Datum: rotor axis and its middle plane, z forward, angles anticlockwise from x, mm.
- Snaps a load switch over: turns 88° clockwise between stops, dead centre after 41°.
- Turns on a glass-filled nylon spindle, 11 across. The spindle has two 71° wings (radii 2.5 to 5.5, z -2.8 to 0.2) and needs 39° of play in the rotor.
- Turns a cam by two 76.5° wings of 4.9 radius, z -6.2 to -3.2, over its last 56°. Both wing sets surround a 5 mm core.
- Two sprung struts push it with 33 to 54 N each, through nylon knobs 3 across and 12 long at radius 8.5, at 75° and 255° when off. Each knob rocks through about 128°.
- Stops: two fixed ribs 1.2 thick, beginning 7.4 above and below the axis, offset 1.3 left and right respectively.
- Worst case, a welded contact: about 4 Nm passes through.
- Greased for life; 60,000 yearly.

It rubs on nylon at the spindle and at both knobs, so I mould it in acetal, an unlike plastic that slides well. The mould parts at the middle plane, with draft running both ways.

The hub is 14 across and 12 long, with an 11.2 bore. Two opposite arms carry open 3.1 sockets for the knobs. Being opposite, they turn the spring forces into pure torque and spare the bearing. A knob presses with only 54 / (3 × 12) = 1.5 MPa.

Inside the rear half of the bore, two dogs of 70° leave gaps of 110°. A 71° spindle wing in such a gap has the 39° of play. The same dogs reach back to the cam's wings. The arms meet the fixed ribs at off, and two small fins meet them at on.

With a contact welded, 4 Nm puts about 85 MPa on the dogs' faces at the cam. That is above acetal's tensile yield, so it needs testing.

The part in CadQuery (millimetres):

```python
"""Snap rotor. Its middle plane, the brief's z = 0, lies at z = STRUT_Z = 8.1 here."""

from math import cos, radians, sin, tan
import cadquery as cq

DRAFT = 0.6
WEB = 1.2
RIB = 2
PLAY, FIT = 0.2, 0.1
DECK_T = 1.9
DEAD_CENTRE = 41
ROTOR_THROW = 88
DOG_R, DOG_GAP, DOG_H, CENTRE_D = 6.2, 110, 3, 5
SPINDLE_D = 11
STRUT_Z = DECK_T + 2 * DOG_H + PLAY
ROTOR_R = 7
ARM_R = 8.5
STOP_SHIFT = 1.3
ANCHOR_AT = 34
ARM_AT = ANCHOR_AT + DEAD_CENTRE
HORN_ARC = 14
ARM_ARC = 40
KNOB_D = 3
FOLLOWER_H = 4 * DOG_H


def level(z):
    return cq.Workplane("XY", origin=(0, 0, z))


def polar(r, angle):
    return r * cos(radians(angle)), r * sin(radians(angle))


def both_ends(body):
    return body.union(body.rotate((0, 0, 0), (0, 0, 1), 180))


def post(d, z0, z1, draft, at=(0, 0)):
    """A round boss or hole, d across at z0 and narrowing toward z1."""
    height = z1 - z0
    cone = cq.Solid.makeCone(d / 2, d / 2 - height * tan(radians(draft)), height, cq.Vector(*at, z0))
    return cq.Workplane(obj=cone)


def dogs(r, start, arc, bore, height):
    """Two opposite dogs of a clutch."""
    middle, end = start + arc / 2, start + arc
    dog = (
        level(STRUT_Z)
        .moveTo(*polar(bore / 2, start))
        .lineTo(*polar(r, start))
        .threePointArc(polar(r, middle), polar(r, end))
        .lineTo(*polar(bore / 2, end))
        .threePointArc(polar(bore / 2, middle), polar(bore / 2, start))
        .close()
        .extrude(height, taper=DRAFT)
    )
    return both_ends(dog)


rib = WEB / 2 + FIT
end = STRUT_Z + FOLLOWER_H / 2

# the arms meet the fixed ribs at off, the fins at on
arms = both_ends(
    level(STRUT_Z)
    .polyline([
        polar(ROTOR_R - PLAY, ARM_AT - ARM_ARC),
        polar(ARM_R + PLAY, ARM_AT - HORN_ARC),
        (rib - STOP_SHIFT, ARM_R),
        (rib - STOP_SHIFT, CENTRE_D),
    ])
    .close()
    .extrude(end - STRUT_Z, taper=DRAFT)
)
fin_x, fin_y = ARM_R - DOG_H / 2, STOP_SHIFT + rib + RIB / 2
fins = (
    level(STRUT_Z)
    .pushPoints([(fin_x, fin_y), (-fin_x, -fin_y)])
    .rect(DOG_H, RIB)
    .extrude(end - STRUT_Z, taper=DRAFT)
    .rotate((0, 0, 0), (0, 0, 1), 90 + ROTOR_THROW)
)

half = (
    post(2 * ROTOR_R, STRUT_Z, end, DRAFT)
    .union(arms)
    .union(fins)
    .cut(post(SPINDLE_D + PLAY, STRUT_Z, end, -DRAFT))
)
for turn in (0, 180):
    half = half.cut(post(KNOB_D + FIT, STRUT_Z, end, -DRAFT, polar(ARM_R, ARM_AT + turn)))

rotor = half.union(half.mirror("XY", (0, 0, STRUT_Z)))

# the wings of spindle and cam lie between these
rotor = rotor.union(dogs(DOG_R, DOG_GAP / 2, 180 - DOG_GAP, CENTRE_D + 2 * PLAY, -2 * DOG_H))

result = rotor
```
